Two gear pins in a small servo have their upper ends in a glass-filled nylon cover, and the nylon can't take the pins directly. Design the bush that goes between; the same one serves both pins, so we need 100,000 a year.

Datum is the mouth of the seat. The seat is a blind hole in the cover, 5.5 mm across and 2.4 mm deep. The pin is hardened steel, ground to 1.99 mm, and stops 0.2 mm short of the seat's floor; the cover is lowered over both pins. The worse pin pushes sideways with 195 N at stall.

A steel gear with a 2.01 mm bore turns on each pin. Its end must run on the bush 0.3 mm before the mouth, so that it never rubs the nylon. At one of the two places a neighbouring wheel's tips sweep past 1.64 mm from the pin's axis, and at the end of its float the wheel rises to the start of that 0.3 mm gap.

On 1.9 mm of useful length a bare 2 mm pin would press on the nylon with 195 / (2 × 1.9) = 51 MPa. At 5.5 mm across, the bush brings that to 19 MPa.

It is turned from C360 brass, which cuts freely and runs well against hardened steel. The body measures 5.55 mm over its knurl, a press of 0.05 mm in the seat, with a bevelled end to start it. The bore is reamed to 2.00 mm, so the pin has 0.01 mm of play.

A nose stands 0.3 mm out of the seat as the thrust face for the gear. It is 3 mm across: its 1.5 mm radius stays 0.14 mm clear of the neighbouring wheel's tips, where a nose as wide as the body could rub on that wheel's face. The nose's bore has a 0.3 mm lead-in, because the cover is lowered over the standing pins.

The part in FreeCAD (millimetres):

```python
"""Pin bush."""

import FreeCAD as App
import Part
from FreeCAD import Vector

LEAD_IN = 0.3
BUSH_PRESS = 0.05
BUSH_BORE = 2
BORE_EDGE = 0.2
BUSH_D, PIN_BUSH_L, BUSH_NOSE_D, BUSH_NOSE = 5.5, 2.4, 3, 0.3  # the nose lies inside the roots of the gear that runs on it, clear of the neighbouring wheel's tips


def half_section(corners):
    """The face to revolve about z, from its (radius, z) corners."""
    points = [Vector(r, 0, z) for r, z in corners]
    return Part.Face(Part.makePolygon(points + points[:1]))


def bush_outline(length):
    """(radius, z) of a bush's outside; the nose, on which the gear runs, lies under z = 0."""
    nose, seat = BUSH_NOSE_D / 2, (BUSH_D + BUSH_PRESS) / 2
    return [(nose, -BUSH_NOSE), (nose, 0), (seat, 0), (seat, length - BORE_EDGE), (seat - BORE_EDGE, length)]


length = PIN_BUSH_L

# The seat's knurl is drawn plain
bush = half_section([(BUSH_BORE / 2, LEAD_IN - BUSH_NOSE), (BUSH_BORE / 2 + LEAD_IN, -BUSH_NOSE), *bush_outline(length), (BUSH_BORE / 2, length)]).revolve(Vector(0, 0, 0), Vector(0, 0, 1), 360)

result = bush
Part.show(result)
```
